On a truck's steering unit, an inductive switch has to sense the head of a screw that turns with the steering gear, and this part holds the switch on the fixed deck. Measured from the steering axis and the deck's top, the head's outer edge passes at 116 mm radius; the switch is an M12 × 1 barrel 45 mm long with 4 mm range, pointing at the axis 57 mm up, its face 2 mm from the head. The gear below reaches 122.5 mm radius and 49 mm height, the deck offers two M5 threads at 160 mm from the axis, 34 mm apart, and the only load is vibration; 200 a year.

The gap of 2 mm must be set at assembly and then stay put. I thread the bracket itself M12 × 1, so one turn of the switch moves it 1 mm, and a single lock nut behind fixes it.

The part is an angle of 4 mm S235, laser cut, folded once and tapped. Its upright stands at 138 mm radius, 15.5 mm outside the gear's teeth, and the 12 mm barrel reaches in over the gear with 2 mm below it. The upright ends 14 mm above the switch's axis, which leaves 8 mm of metal over the thread.

The foot points away from the gear, where a key can reach its screws from above. It is 34 mm long and 52 mm wide, with 9 mm from each 5.5 mm hole's centre to the side edge.

The part in CadQuery (millimetres):

```python
"""Index bracket. Holds the steering's centre switch; the steering axis lies at x = -138, and the deck's top at z = 0."""

import cadquery as cq

SIDES = (-1, 1)
CLEAR = {3: 3.4, 4: 4.5, 5: 5.5, 6: 6.6, 8: 9, 10: 11, 12: 13.5}  # ISO 273 medium
BEND_R = {2: 2, 4: 4, 6: 8, 8: 10}  # inside radius for each sheet thickness
SENSOR_D = 12
DECK_TOP = 296
RING_SEAT = 3
RING_W = 28
RING_Z = DECK_TOP - RING_SEAT
GEAR_Z = RING_Z + RING_W
GEAR_H = 24
GEAR_TOP = GEAR_Z + GEAR_H
INDEX_T = 4
INDEX_W = 52
INDEX_FOOT = 34
INDEX_Z = GEAR_TOP + 8
INDEX_SCREWS = [(22, s * 17) for s in SIDES]

height = INDEX_Z - DECK_TOP
bend = BEND_R[INDEX_T] + INDEX_T  # outside radius

bracket = (
    cq.Workplane("XZ")
    .moveTo(0, height + 14)
    .lineTo(0, bend)
    .tangentArcPoint((bend, 0), relative=False)
    .lineTo(INDEX_FOOT, 0)
    .lineTo(INDEX_FOOT, INDEX_T)
    .lineTo(bend, INDEX_T)
    .tangentArcPoint((INDEX_T, bend), relative=False)
    .lineTo(INDEX_T, height + 14)
    .close()
    .extrude(INDEX_W / 2, both=True)
)
bracket = (
    bracket.copyWorkplane(cq.Workplane("YZ", origin=(INDEX_T, 0, 0)))
    .pushPoints([(0, height)])
    .hole(SENSOR_D, INDEX_T)
)
bracket = (
    bracket.copyWorkplane(cq.Workplane("XY", origin=(0, 0, INDEX_T)))
    .pushPoints(INDEX_SCREWS)
    .hole(CLEAR[5], INDEX_T)
)

result = bracket
```
